In each corner of a rover's sheet body, 200 a year, a part must hold a gearmotor in line with the wheel's bearing housing, under 5.3 N m of torque and a 500 N shock at the wheel. Measured from the gearbox's face, the side wall's inner face is 55.5 mm away; the axis runs 30 mm above the floor, wall and floor meet in a 4 mm inside radius, and two M5 floor studs stand 25 mm out, 32 mm apart. The gearbox has a 25 x 2 mm pilot and four M4 threads on a 35 mm circle; the housing's 24.99 mm spigot comes 6 mm through the wall, with four M5 screws on 40 x 34 mm (40 level) reaching 8 mm in, and an 18 mm axle between them has set screws 10.5 and 17.5 mm out that are tightened from above.

Gearbox and housing have to share one axis, so a single 25.02 mm bore runs through both ends of a solid piece and takes pilot and spigot alike. I mill it from 6061-T6; a welded bracket would need the same boring afterwards.

The block is 55 mm wide, 52 high and 55.5 long, with a pocket open at the top, through which a key reaches the axle's set screws. Floor, sides and gearbox wall are 4 mm. The wall end is 10 mm thick, so that the M5 screws have their full 8 mm of thread.

Four 7.5 mm holes in that end let the 7 mm heads of the M4 screws and their key pass. At 5.3 N m each of those screws holds 76 N. The floor holes are 6 mm, so the studs don't pull the bore out of line, and a 5 mm chamfer clears the body's bend.

CAD program (FreeCAD, mm):

```python
"""Motor mount. An open box in the corner of floor and side wall: z = 0 bears on the gearbox's face, +y is up."""

import math

import FreeCAD as App
import Part
from FreeCAD import Vector

TYRE_R = 127
AXLE_Z = TYRE_R
SHEET = 3
BEND_R = 4
CLEAR = {3: 3.4, 4: 4.5, 5: 5.5, 6: 6.6, 8: 9}
DECK = 175
TUB_W = 377
TUB_H = 78
TUB_TOP = DECK - SHEET
TUB_Z = TUB_TOP - TUB_H
FLOOR = TUB_Z + SHEET
WALL_OUT = TUB_W / 2
WALL_IN = WALL_OUT - SHEET
FLOAT_HOLE = 6
MOTOR_X = 130
PILOT_D = 25
FACE_PCD = 35
MOUNT_L, MOUNT_W, MOUNT_TOP, MOUNT_FOOT = WALL_IN - MOTOR_X, 55, 22, AXLE_Z - FLOOR
MOUNT_WALL, MOUNT_FLANGE, MOUNT_CORNER, MOUNT_RELIEF = 4, 10, 8, BEND_R + 1
MOUNT_BORE, KEY_HOLE = PILOT_D + 0.02, 7.5  # one bore centres the gearbox's pilot and the housing's spigot
MOUNT_STUD_AT, MOUNT_STUD_PITCH = 25, 32
HOUSING_SCREW_PITCH, HOUSING_THREAD = (40, 34), 15
LEAD_IN = 0.4

mount = Part.makeBox(MOUNT_W, MOUNT_FOOT + MOUNT_TOP, MOUNT_L, Vector(-MOUNT_W / 2, -MOUNT_FOOT, 0))
relief_at = Vector(0, -MOUNT_FOOT, MOUNT_L)
relief = [e for e in mount.Edges if e.CenterOfMass.distanceToPoint(relief_at) < 1e-6]
mount = mount.makeChamfer(MOUNT_RELIEF, relief)  # clears the tub's bend
mount = mount.cut(Part.makeCylinder(MOUNT_BORE / 2, MOUNT_L))
mount = mount.makeChamfer(LEAD_IN, [e for e in mount.Edges if isinstance(e.Curve, Part.Circle)])

pocket = Part.makeBox(
    MOUNT_W - 2 * MOUNT_WALL,
    MOUNT_TOP + MOUNT_FOOT - MOUNT_WALL,
    MOUNT_L - MOUNT_WALL - MOUNT_FLANGE,
    Vector(-MOUNT_W / 2 + MOUNT_WALL, -MOUNT_FOOT + MOUNT_WALL, MOUNT_WALL),
)
pocket = pocket.makeFillet(MOUNT_CORNER, [e for e in pocket.Edges if e.BoundBox.YLength > 1])
mount = mount.cut(pocket)

holes = []
for angle in (45, 135, 225, 315):
    x = FACE_PCD / 2 * math.cos(math.radians(angle))
    y = FACE_PCD / 2 * math.sin(math.radians(angle))
    holes.append(Part.makeCylinder(CLEAR[4] / 2, MOUNT_WALL, Vector(x, y, 0)))
    # the gearmotor's screws and their driver pass here
    holes.append(Part.makeCylinder(KEY_HOLE / 2, MOUNT_L / 2, Vector(x, y, MOUNT_L / 2)))
for sx in (-1, 1):
    for sy in (-1, 1):
        at = Vector(sx * HOUSING_SCREW_PITCH[0] / 2, sy * HOUSING_SCREW_PITCH[1] / 2, MOUNT_L - HOUSING_THREAD)
        holes.append(Part.makeCylinder(5 / 2, HOUSING_THREAD, at))
    at = Vector(sx * MOUNT_STUD_PITCH / 2, -MOUNT_FOOT, MOUNT_STUD_AT)
    holes.append(Part.makeCylinder(FLOAT_HOLE / 2, MOUNT_WALL, at, Vector(0, 1, 0)))
mount = mount.cut(holes)

result = mount
Part.show(result)
```
